Swing arm for one driven wheel of a 3.5 kg floor robot. Datum: pivot axis at the wheel side's face; x to the axle, y down, z outboard.
- Wheel: 70 mm across, z −1 to −21, on a fixed 5 mm pin at x 60. The pin's tip is 4.6 mm from z 1.2 outward. The wheel's open ring gear has a rim recess 56.4 mm across and 1.3 mm deep.
- Motor: 32 mm across, on the pivot, z 0 to −20, nose 6.2 mm, two M2.5 threads at ±8.5 mm.
- Gears: 31.8 mm across, at x 19.8 and 39.6, within z 2.3 to 11.5. An 11.4 mm hub passes inward at x 39.6. The gear at x 19.8 turns on a 3 mm pin that is held in the cover and reaches in to z 0.3.
- The arm turns 30° in a fork slot 36.7 mm wide, z −3 to −6. A journal on the cover, 8 mm across at z 15.5 to 18.9, turns in a second slot and keeps the arm from tipping.
- A spring pulls with about 15 N at (−6.9, −32.3), z 11.8.
- Worst load: the robot's whole weight on this wheel, 34 N.
- Hair and dust must stay out of the gears.
- 60,000 a year.

The arm is also gearbox, motor mount and bearing, so I mould it in ABS as a tray: 2 mm floor and walls, 13.5 mm deep, open outboard for the gears and a screwed cover.

A ring 36.5 mm across surrounds the motor and turns in the fork. Pivot and motor thus share one place. A horn 3.5 mm thick reaches up to the spring.

The axle's boss runs from z −8.7 to 7.7, with one tight land for the shank and one for the tip. It is 11 mm across toward the wheel and 8.2 mm inside the tray. At the tray's floor 34 N × 11 mm = 374 N mm bends a section of about 125 mm³, which is 3 MPa even without the steel pin's help.

A disc 57 mm across closes the wheel's open side. Its lip, 55.6 mm across, reaches 0.9 mm into the rim's recess with 0.4 mm of clearance a side, so hair has to turn a corner to get in.

CAD program (FreeCAD, mm):

```python
"""Right wheel arm."""

import math
import FreeCAD as App
import Part
from FreeCAD import Vector

DRAFT, DEEP = 1, 0.6  # degrees; DEEP on tall walls
SMALL = (4.8, 1.7, 2.5)  # boss, pilot and clearance for 2.2 tapping screws
FINE = 0.6
COARSE = 0.8
PIN = (5, 31, 10, 1.5)
PIN_TIP = 4.6
PIN_D = PIN[0]  # the wheel's axle
RIM_D = 59
SHIELD_D = 57
LABYRINTH = 1.9
ARM_R = 19
ARM_DEPTH = 13.5
PINION, SPUR, DRIVER, RING = 15, 51, 12, 63  # teeth: 60.7 to 1
GEAR_1 = FINE * (PINION + SPUR) / 2
GEAR_2 = 2 * GEAR_1
ARM_LENGTH = GEAR_2 + COARSE * (RING - DRIVER) / 2
HORN_LENGTH = 33
HORN_ANGLE = 102
ARM_SCREWS = [(-2, 12.3), (-2, -12.3), (70, 0)]


def polar(r, angle, x=0, y=0):
    return x + r * math.cos(math.radians(angle)), y + r * math.sin(math.radians(angle))


def disc(d, start, end, x=0, y=0, draft=DRAFT):
    """A round prism that narrows from start to end."""
    base, axis, height = Vector(x, y, start), Vector(0, 0, end - start), abs(end - start)
    if draft:
        solid = Part.makeCone(d / 2, d / 2 - height * math.tan(math.radians(draft)), height, base, axis)
    else:
        solid = Part.makeCylinder(d / 2, height, base, axis)
    return solid.rotated(base, Vector(0, 0, 1), 37)


def belt(circles, inset=0, z=0):
    """The outline round circles (x, y, radius), listed anticlockwise."""
    circles = [(x, y, r - inset) for x, y, r in circles]
    pairs = list(zip(circles, [*circles[1:], circles[0]]))
    normals = [math.degrees(math.atan2(b[1] - a[1], b[0] - a[0]) - math.acos((a[2] - b[2]) / math.dist(a[:2], b[:2]))) for a, b in pairs]
    edges = []
    for k, ((x, y, r), (x2, y2, r2)) in enumerate(pairs):
        sweep = (normals[k] - normals[k - 1]) % 360
        a, middle, b = (Vector(*polar(r, normals[k] - sweep * f, x, y), z) for f in (1, 0.5, 0))
        edges.append(Part.Arc(a, middle, b).toShape())
        edges.append(Part.LineSegment(b, Vector(*polar(r2, normals[k], x2, y2), z)).toShape())
    return Part.Wire(edges)


def prism(circles, start, end, draft=DRAFT):
    """A prism on the belt round circles that narrows from start to end."""
    inset = abs(end - start) * math.tan(math.radians(draft))
    return Part.makeLoft([belt(circles, 0, start), belt(circles, inset, end)], True, True)


def fence(outer, inner, start, end, x=0, draft=DRAFT):
    """A wall between two circles that thins toward its end."""
    return disc(outer, start, end, x, 0, draft).cut(disc(inner, start, end, x, 0, -draft))


def arm_plan(inset=0):
    circles = [(0, 0, ARM_R), (GEAR_2, -0.01, ARM_R), (ARM_LENGTH, 0, 16), (GEAR_2, 0.01, ARM_R)]
    return [(x, y, r - inset) for x, y, r in circles]


up = -1
horn = polar(HORN_LENGTH, up * HORN_ANGLE)

arm = prism(arm_plan(), ARM_DEPTH, 0)
# over the shield the draft turns round
arm = arm.fuse(prism(arm_plan(-0.25), 0, ARM_DEPTH, DEEP).common(disc(SHIELD_D - 0.2, 0, ARM_DEPTH, ARM_LENGTH)))
arm = arm.fuse(prism([(*polar(15, up * HORN_ANGLE), 5), (*horn, 4)], ARM_DEPTH, ARM_DEPTH - 3.5))
arm = arm.removeSplitter().cut(prism(arm_plan(2), ARM_DEPTH, 2))

boss_d = SMALL[0] + 0.035 * (9.4 - 1.9)
arm = arm.multiFuse([
    fence(36.5, 32.2, 0.1, -8, 0, DEEP),  # journal round the motor
    # a shield closes the wheel's ring gear, and its lip runs inside the rim as a labyrinth
    disc(SHIELD_D, 0, 1.8, ARM_LENGTH),
    fence(RIM_D - 3.4, RIM_D - 5.6, 0.1, -LABYRINTH, ARM_LENGTH),
    disc(11, 0.1, -8.7, ARM_LENGTH),
    disc(8.2, 1.9, 7.7, ARM_LENGTH),
    disc(6, 0.1, -1.4, GEAR_1),
    *[disc(boss_d, 1.9, 9.4, x, y) for x, y in ARM_SCREWS],
]).removeSplitter()

holes = [disc(3, ARM_DEPTH, 0, *horn, draft=0)]
holes += [disc(SMALL[1], 9.4, 9.4 - 6.5, x, y, DEEP) for x, y in ARM_SCREWS]
holes += [
    disc(6.3, 0, 2, draft=0),
    disc(2.8, 0, 2, 8.5, draft=0),
    disc(2.8, 0, 2, -8.5, draft=0),
    disc(3.05, 2, -0.2, GEAR_1, draft=0),
    disc(12, 0, 2, GEAR_2, draft=0),
]

shank, tip = (PIN_D - 0.09) / 2, (PIN_TIP - 0.09) / 2  # one land for the axle, one for its knurl
profile = [(0, -8.7), (shank + 0.07, -8.7), (shank, -2), (shank, 0.9), (tip, 1.3), (tip, 4.2), (tip + 0.04, 7.7), (0, 7.7), (0, -8.7)]
bore = Part.Face(Part.makePolygon([Vector(ARM_LENGTH + r, 0, z) for r, z in profile]))
axle = Vector(ARM_LENGTH, 0, 0)
holes.append(bore.revolve(axle, Vector(0, 0, 1), 360).rotated(axle, Vector(0, 0, 1), 53))

for hole in holes:
    arm = arm.cut(hole)

result = arm.removeSplitter()
Part.show(result)
```
